Please design the plate that ties a robot's steel column at the waist and holds the covers there. Datum is the column's centre line, at the plate's top face.

Two 25 mm square steel uprights pass through, 70 mm to the left and right; the plate will be threaded over them from above. Four cover brackets stand on it, 40 degrees to each side of straight ahead and straight behind. Each has two M4 screws, at radii of 98.6 and 110.6 mm. A brake-handle bracket, 40 mm wide, has M4 screws 106 mm behind the centre and 12 mm to each side, and hangs down through the plate 87 to 93 mm behind it.

Cables to screen, head and arms rise between the uprights. A 6 mm power bundle climbs the left upright's outer face. The round skirt leaves a radius of 125 mm. Staff pull the robot by the handle with about 45 N. We build 500 a year.

The plate joins steel tubes, so it is mild steel, laser-cut flat, welded in and powder coated with the column.

- Outline: a disc of 120 mm radius, which leaves 5 mm to the skirt all round.
- Thickness: 3 mm, enough for about four turns of an M4 thread. The brackets screw straight into tapped holes, without nuts to hold inside a closed column.
- Uprights: openings 25.3 mm square slide over the tubes and leave a gap that a fillet weld bridges.
- Middle: a window of 96 × 190 mm lets the cables through and gives the handle bracket its way down. It leaves 9 mm of steel beside each upright and in front of the handle's screws.
- Power bundle: a slot runs 18 mm out from the left upright's opening, so the bundle stays tied to the tube as it passes.

The part in build123d (millimetres):

```python
"""Waist plate."""

from build123d import *

FORMED_WALL = 3
WAIST_R = 128
SHEET_T = 2
DECK_T = 3
TUBE = 25
TUBE_CORNER = 3
UPRIGHT_X = 70
CABLE_WAY = (96, 100)
WAIST_PLATE_Z, WAIST_PLATE_R, WAIST_TURN = 828, 120, 40
BRACKET_HOLES = (20, 44)
BRACKET_FEET = (14, 26)
BRACKET_GAP = 0.4
HANDLE_FEET = [(12, 106), (-12, 106)]
SIDES = (1, -1)  # in front, then behind


def waist_seats(row, side):
    """Where the screws of the skirt (row 0) and of the torso (row 1) bear, in front (1) or behind (-1)."""
    z = WAIST_PLATE_Z + BRACKET_HOLES[row]
    return [Rot(0, 0, turn + 90 - 90 * side) * Location((0, -WAIST_R, z), (90, 0, 0)) for turn in (-WAIST_TURN, WAIST_TURN)]


def holes(d, spots):
    """A sketch of round holes."""
    return Sketch([Pos(*spot) * Face(Wire.make_circle(d / 2)) for spot in spots])


def bracket_place(seat, drop):
    """Where a cover bracket stands behind a screw's seat; drop: from the seat to the bracket's foot."""
    return seat * Location((0, -drop, -FORMED_WALL - BRACKET_GAP), (-90, 0, 0))


def waist_brackets():
    return [bracket_place(seat, BRACKET_HOLES[0]) for side in SIDES for seat in waist_seats(0, side)]


def bracket_feet(places):
    return [place * Pos(0, y, SHEET_T) for place in places for y in BRACKET_FEET]


def plan_of(places):
    return [(place.position.X, place.position.Y) for place in places]


with BuildPart() as plate:
    with BuildSketch():
        Circle(WAIST_PLATE_R)
        RectangleRounded(CABLE_WAY[0], 190, 25, mode=Mode.SUBTRACT)
        with GridLocations(2 * UPRIGHT_X, 0, 2, 1):
            RectangleRounded(TUBE + 0.3, TUBE + 0.3, TUBE_CORNER, mode=Mode.SUBTRACT)
        with Locations((UPRIGHT_X + TUBE / 2, 0)):
            SlotOverall(36, 16, mode=Mode.SUBTRACT)  # for the power trunk
        add(holes(4, HANDLE_FEET + plan_of(bracket_feet(waist_brackets()))), mode=Mode.SUBTRACT)
    extrude(amount=-DECK_T)

result = plate.part
```
